When a robot vacuum backs up to its dock, this piece receives the dirt and turns it down into the dock's base channel. 50,000 a year.

Datum: the dock's centre line (x), heights from the floor (z), y forward from the middle of the dock.
- The robot's port is 40 × 16 mm, centred at z 46, in a rear end that stops at y 77 against a soft foam seal. Its door is 44.6 mm wide, hinged at z 60.5, and swings in as far as y 64. The robot may stop a few millimetres to one side.
- The front panel, 2.2 mm thick, has its outer face at y 72. The seal needs a flat rim there.
- The base channel starts at (0, 42) with a spigot 35 mm across, from z 32 to 34.8.
- Electrical contacts begin at x ±38, below z 40; a circuit board starts at z 81.

Suction may reach 18 kPa with the flow blocked. Grit and hair pass through; nothing may catch them.

The door swings into this piece, so the mouth has to suit the door more than the port. It is 58 × 32 mm: 6.7 mm wider than the door on each side for a crooked arrival, and it spans z 36 to 68, round the hinge's height.

Behind the mouth is a plain box, 52 mm long and closed at the back, with a round socket in its floor. The socket is 35.2 mm wide and slips over the spigot, where it can be glued. The inside has no ribs in the way of hair.

The walls are 2 mm ABS. Taken as a strip held at both edges, the 58 mm wide roof carries 0.018 × 58² / 12 = 5 N mm per mm at 18 kPa, about 8 MPa.

It is injection moulded. The core leaves through the mouth, so the box narrows slightly to the rear, and one slide forms the socket. The front rim is flat for the seal.

The part in CadQuery (millimetres):

```python
"""Nozzle."""

import cadquery as cq

WALL = 2.0
DRAFT = 0.6
ALCOVE_Y = 72
MOUTH, NOZZLE_Z, NOZZLE_BACK = (58, 32, 4), 52, 20
INTAKE = (0, 42)
CHANNEL_D = 36
CHANNEL_TOP = 32


def oblong(size, grow=0):
    """A rectangle (wide, high, corner radius) about a point."""
    wide, high, r = size
    return cq.Sketch().rect(wide + 2 * grow, high + 2 * grow).vertices().fillet(r + grow)


mouth = cq.Workplane("XZ", origin=(0, ALCOVE_Y, NOZZLE_Z))
intake = cq.Workplane("XY", origin=(*INTAKE, CHANNEL_TOP))

nozzle = (
    mouth.placeSketch(oblong(MOUTH, WALL))
    .extrude(ALCOVE_Y - NOZZLE_BACK, taper=DRAFT)
    .cut(mouth.placeSketch(oblong(MOUTH)).extrude(ALCOVE_Y - NOZZLE_BACK - WALL, taper=DRAFT))
    .union(intake.circle((CHANNEL_D + 3) / 2).extrude(NOZZLE_Z - MOUTH[1] / 2 - 1 - CHANNEL_TOP))
    .cut(intake.circle((CHANNEL_D - 0.8) / 2).extrude(5, taper=DRAFT))
)

result = nozzle
```
